In a robot's elbow this part carries torque from a servo motor across the housing to a reducer whose seat may lie 0.1 mm out of line with the motor's. Measured from the end of the motor's shaft, a splined sleeve of 48 mm outside diameter reaches 50 mm further, and the reducer's splined bore opens at 83 mm and has its floor at 137 mm; both bores have 30 teeth of module 1 to DIN 867 and a smallest diameter of 28.5 mm. It passes 108 N m at peak at up to 4,500 rpm, must not wander lengthwise or load either bearing, and is needed 400 times a year.

Misalignment is the real problem here, as the torque is small. The shaft is carried only by its two splines and floats between them, so neither the motor's nor the reducer's bearing is forced.

It is 134 mm long, which leaves 1 mm to the motor's shaft and 2 mm to the reducer's floor. Each end has 32 mm splines, 33 and 36 mm long. Between them a 38 mm collar, 32.6 mm wide, stands in the 33 mm gap between sleeve and reducer. It is too large for either bore, so it holds the shaft lengthwise with 0.4 mm of play.

Beside the collar, two 27 mm necks of 16 mm let the hob run out. They are the weakest sections: 16 x 108,000 / (π x 27³) = 28 MPa. The piece is turned from tempered 42CrMo4 bar and hobbed; tempered steel gives the sliding flanks a harder surface than plain bar, without a later heat treatment that could bend the shaft.

The model, in build123d:

```python
"""A3 shaft. z = 0 is its motor end, 1 mm beyond the end of the motor's shaft, and z rises toward the reducer."""

import math
from functools import cache
from typing import NamedTuple
from build123d import *

LEAD_IN = 0.5  # chamfer of turned edges and bored mouths
BACKLASH = 0.04
Z = Vector(0, 0, 1)


def polar(radius, angle):
    return radius * math.cos(math.radians(angle)), radius * math.sin(math.radians(angle))


def steps(z, *lengths):
    """A stepped outline as (diameter, z) points, from z through (diameter, up to z) steps."""
    points = []
    for d, to in lengths:
        points = points[:-1] + [(d, to)] if points and points[-1][0] == d else points + [(d, z), (d, to)]
        z = to
    return points


class Round(NamedTuple):
    """A turned piece: outside and bore as (diameter, z) points with z rising; grooves as (diameter, z, width); bell: the radius of the bore's two mouths."""
    outside: list
    bore: list = []
    grooves: list = []
    bore_grooves: list = []
    bell: float = 0


class Splines(NamedTuple):
    """Involute splines, packed with MoS2 paste; a tooth looks to +x. bore: the hub's; run_out: the length of the neck behind a shaft's teeth."""
    module: float
    teeth: int
    bore: float
    run_out: float
    tip = property(lambda self: self.module * (self.teeth + 2))
    neck = property(lambda self: math.floor(self.module * (self.teeth - 2.5)))
    d = property(lambda self: math.ceil(self.tip))


def spline_neck(splines, z):
    return splines.neck, z, splines.run_out


MAIN_SPLINES = Splines(1, 30, 28.5, 16)
A3_SHAFT_L = 134
A3_COLLAR = (49.2, 81.8)
A3_SPLINES = [(0, A3_COLLAR[0] - MAIN_SPLINES.run_out), (A3_COLLAR[1] + MAIN_SPLINES.run_out, A3_SHAFT_L)]
A3_SHAFT_ROUND = Round(steps(0, (MAIN_SPLINES.tip, A3_COLLAR[0]), (38, A3_COLLAR[1]), (MAIN_SPLINES.tip, A3_SHAFT_L)), [], [spline_neck(MAIN_SPLINES, z) for z in (A3_SPLINES[0][1], A3_COLLAR[1])])


def chamfered(points, size=LEAD_IN):
    """A closed (diameter, z) outline, anticlockwise, with its square outside corners broken."""
    out = []
    for a, b, c in zip(points[-1:] + points[:-1], points, points[1:] + points[:1]):
        before, after = Vector((b[0] - a[0]) / 2, b[1] - a[1]), Vector((c[0] - b[0]) / 2, c[1] - b[1])
        if b[0] and before.cross(after).Z > 0 and abs(before.dot(after)) < 1e-6 and min(before.length, after.length) > 1.8 * size:
            out += [(b[0] + 2 * way.X, b[1] + way.Y) for way in (-before.normalized() * size, after.normalized() * size)]
        else:
            out.append(b)
    return out


def section_of(shape):
    """The half section of a turned piece, without its grooves."""
    (_, low), (_, high) = shape.outside[0], shape.outside[-1]
    bore = shape.bore or [(0, low)]
    return chamfered(shape.outside + ([(0, high)] if bore[-1][1] < high else []) + bore[::-1])


def revolved(points, plane=Plane.XY, mode=Mode.ADD, radius=0):
    """Revolves a closed (diameter, z) outline about the plane's normal; radius rounds its corners."""
    with BuildSketch(Plane(plane.origin, plane.x_dir, -plane.y_dir)) as half:
        with BuildLine():
            Polyline(*[(d / 2, z) for d, z in points], close=True)
        make_face()
        if radius:
            fillet([v for v in half.vertices() if v.X > 1e-6], radius)
    return revolve(half.sketch, Axis(plane.origin, plane.z_dir), mode=mode)


def cone(plane, d, low, high, top=None, mode=Mode.ADD, radius=0):
    """A cylinder along the plane's normal, or a cone that ends in the diameter top."""
    return revolved([(0, low), (d, low), (top or d, high), (0, high)], plane, mode, radius)


def sleeve(d, bore, low, high, plane=Plane.XY, mode=Mode.ADD):
    revolved([(bore, low), (d, low), (d, high), (bore, high)], plane, mode)


def turn(shape):
    revolved(section_of(shape))
    for d, z, width in shape.grooves:
        sleeve(d + 30, d, z, z + width, mode=Mode.SUBTRACT)
    for d, z, width in shape.bore_grooves:
        cone(Plane.XY, d, z, z + width, mode=Mode.SUBTRACT)
    if shape.bell:
        for (d, z), way in ((shape.bore[0], 1), (shape.bore[-1], -1)):
            with BuildSketch(Plane.XZ) as corner:
                with Locations((d / 2, z)):
                    Rectangle(2 * shape.bell, 2 * shape.bell)
                with Locations((d / 2 + shape.bell, z + way * shape.bell)):
                    Circle(shape.bell, mode=Mode.SUBTRACT)
            revolve(corner.sketch, Axis.Z, mode=Mode.SUBTRACT)


def flank(module, teeth, count=6, thinner=BACKLASH, addendum=1):
    """Points (radius, half the tooth's angle) up one 20 degree involute flank."""
    pitch = module * teeth / 2
    base = pitch * math.cos(math.radians(20))
    roll = lambda r: math.tan(math.acos(base / r)) - math.acos(base / r)
    half = (math.pi * module / 2 - thinner) / (2 * pitch) + roll(pitch)
    low = max(base, pitch - 1.25 * module)
    return [(r, math.degrees(half - roll(r))) for r in (low + (pitch + addendum * module - low) * (k / (count - 1)) ** 1.5 for k in range(count))]


def cut_teeth(module, teeth, low, high, thinner=BACKLASH):
    """Cuts the gaps of a spur gear; a tooth looks to +x."""
    side = [(r, 180 / teeth - angle) for r, angle in flank(module, teeth, thinner=thinner)]
    root, outside = module * (teeth / 2 - 1.25), side[-1][0] + 1
    with BuildSketch() as gap:
        with BuildLine():
            for way in (1, -1):
                Spline(*[polar(r, way * angle) for r, angle in side])
                if root < side[0][0] - 1e-6:
                    Line(polar(root, way * side[0][1]), polar(side[0][0], way * side[0][1]))
            ThreePointArc(polar(root, side[0][1]), (root, 0), polar(root, -side[0][1]))
            Polyline(polar(*side[-1]), polar(outside, side[-1][1]), polar(outside, -side[-1][1]), polar(side[-1][0], -side[-1][1]))
        make_face()
    with BuildSketch(Plane.XY.offset(low)) as gaps:
        with PolarLocations(0, teeth, 180 / teeth):
            add(gap.sketch)
    extrude(gaps.sketch, high - low, Z, mode=Mode.SUBTRACT)


@cache
def make_a3_shaft():
    with BuildPart() as shaft:
        turn(A3_SHAFT_ROUND)
        for span in A3_SPLINES:
            cut_teeth(*MAIN_SPLINES[:2], *span)
    return shaft.part


result = make_a3_shaft()
```
